Please design the piece that closes the module's housing from below and completes its shield. Measure y from the cage stop and z from the underside.

The housing is 13.15 wide where you cover it, its foot at z 0.2, from y 6.2 to 39.9 and up to z 7.2. Outside, stay within 13.45 and above z 0.05, so that 0.05 labels end flush. One label, 19 x 10, goes underneath at y 25.

Each side of the housing has two wedge lugs, 1.7 long and 0.2 high, at y 8.3 (z 5.10 to 6.46) and y 37.3 (z 4.45 to 5.81). Above the rear one a key 1.9 long hangs down to z 6.6. A shield collar ends at y 6.2, its lower face at z 0.2; lap it, to y 5.5 at most.

The circuit card leaves the housing at y 37.1, its underside at z 2.25; keep the gap below it small. No screws. 50,000 a year, 0 to 70 °C.

Only 0.15 mm lies between the housing and the outer limit, so this is 0.15 stainless 304 strip, folded to a channel in a progressive die. It is ordered half hard, because its walls, folded 3° past square, must spring out about 0.5 over the lugs and come back.

Each wall has two windows, 2.1 x 1.5, whose upper edges catch on top of the lugs. An open notch above the rear window takes the housing's key. All of them sit well above the bends.

At the front a tongue 12.2 wide reaches to y 5.55 and laps the collar by 0.65, which closes that joint. At the rear a lip 11 wide turns up to z 1.95 and leaves 0.3 under the card.

The floor is embossed 0.1 upward over 19.4 x 10.4, so the lower label lies 0.05 inside the sliding surface.

CAD program (FreeCAD, mm):

```python
"""Cover, drawn as fitted: the housing holds its walls square, but they are folded 3 degrees further in."""

import math

import FreeCAD as App
import Part
from FreeCAD import Vector

WIDTH, LENGTH = 13.55, 47.5
OPENING_Y = 37.1
COVER_T, COVER_FRONT, COVER_REAR, COVER_TOP, RECESS = 0.15, 6.3, 39.8, 7.1, 0.2
COVER_W, COVER_Z = WIDTH - 2 * (RECESS - COVER_T), RECESS - COVER_T  # sunk by the thickness of a label
LUGS, SLOT_L, SLOT_H, NOTCH_H = ((8.3, 5.75), (37.3, 5.1)), 2.1, 1.5, 0.7  # each lug: y, z
LIP_W, LIP_H, LIP_ROOT = 11, 1.95, OPENING_Y - 0.7  # narrows the gap under the card
LAP_W, LAP_FRONT = 12.2, 5.55  # laps the bulkhead and the collar's ends
LABEL_R = 0.5
RATING_LABEL, RATING_Y = (19, 10), 25
EMBOSS_L, EMBOSS_W, EMBOSS_H = RATING_LABEL[0] + 0.4, RATING_LABEL[1] + 0.4, 0.1  # its recess in the cover


def edges_along(shape, axis):
    """The straight edges of a block that run along an axis."""
    return [e for e in shape.Edges if abs(e.tangentAt(e.FirstParameter).dot(axis)) > 0.99]


def trough(width, bottom, radius):
    """A block from the cover's front to its rear, with its lower long edges rounded."""
    block = Part.makeBox(
        width, COVER_REAR - COVER_FRONT, COVER_TOP - bottom, Vector(-width / 2, COVER_FRONT, bottom)
    )
    lower = [e for e in edges_along(block, Vector(0, 1, 0)) if e.CenterOfMass.z < COVER_TOP / 2]
    return block.makeFillet(radius, lower)


cover = trough(COVER_W, COVER_Z, 2 * COVER_T).cut(
    trough(COVER_W - 2 * COVER_T, COVER_Z + COVER_T, COVER_T)
)

for y, z in [*LUGS, (LUGS[1][0], COVER_TOP - NOTCH_H + SLOT_H / 2)]:
    slot = Part.makeBox(2 * WIDTH, SLOT_L, SLOT_H, Vector(-WIDTH, y - SLOT_L / 2, z - SLOT_H / 2))
    cover = cover.cut(slot.makeFillet(COVER_T, edges_along(slot, Vector(1, 0, 0))))
cover = cover.cut(
    Part.makeBox(2 * WIDTH, LENGTH, 4 * COVER_T, Vector(-WIDTH, LIP_ROOT, COVER_Z))
)

# lip under the card, lap under the bulkhead, embossed seat of the rating label
bend = Vector(-LIP_W / 2, OPENING_Y - 2 * COVER_T, COVER_Z + 2 * COVER_T)
diagonal = Vector(0, math.sqrt(0.5), -math.sqrt(0.5))
p1 = Vector(-LIP_W / 2, LIP_ROOT, COVER_Z)
p2 = Vector(-LIP_W / 2, OPENING_Y - 2 * COVER_T, COVER_Z)
p3 = Vector(-LIP_W / 2, OPENING_Y, COVER_Z + 2 * COVER_T)
p4 = Vector(-LIP_W / 2, OPENING_Y, LIP_H)
p5 = Vector(-LIP_W / 2, OPENING_Y - COVER_T, LIP_H)
p6 = Vector(-LIP_W / 2, OPENING_Y - COVER_T, COVER_Z + 2 * COVER_T)
p7 = Vector(-LIP_W / 2, OPENING_Y - 2 * COVER_T, COVER_Z + COVER_T)
p8 = Vector(-LIP_W / 2, LIP_ROOT, COVER_Z + COVER_T)
profile = [
    Part.LineSegment(p1, p2),
    Part.Arc(p2, bend + diagonal * (2 * COVER_T), p3),
    Part.LineSegment(p3, p4),
    Part.LineSegment(p4, p5),
    Part.LineSegment(p5, p6),
    Part.Arc(p6, bend + diagonal * COVER_T, p7),
    Part.LineSegment(p7, p8),
    Part.LineSegment(p8, p1),
]
lip = Part.Face(Part.Wire([c.toShape() for c in profile])).extrude(Vector(LIP_W, 0, 0))
lap = Part.makeBox(
    LAP_W, COVER_FRONT - LAP_FRONT, COVER_T, Vector(-LAP_W / 2, LAP_FRONT, COVER_Z)
)
cover = cover.fuse(lip).fuse(lap)

# the seat's sides slope at 45 degrees, so its foot is wider by its height all round
# the foot goes on below z = 0 by the same height, with upright sides
foot_w, foot_l = EMBOSS_W + 2 * EMBOSS_H, EMBOSS_L + 2 * EMBOSS_H
foot = Part.makeBox(
    foot_w, foot_l, 2 * EMBOSS_H, Vector(-foot_w / 2, RATING_Y - foot_l / 2, -EMBOSS_H)
)
foot = foot.makeFillet(LABEL_R + EMBOSS_H, edges_along(foot, Vector(0, 0, 1)))
seat = foot.makeChamfer(EMBOSS_H, [e for e in foot.Edges if e.CenterOfMass.z > EMBOSS_H / 2])
cover = cover.fuse(seat.translated(Vector(0, 0, RECESS))).cut(seat.translated(Vector(0, 0, COVER_Z)))

result = cover.removeSplitter()
Part.show(result)
```
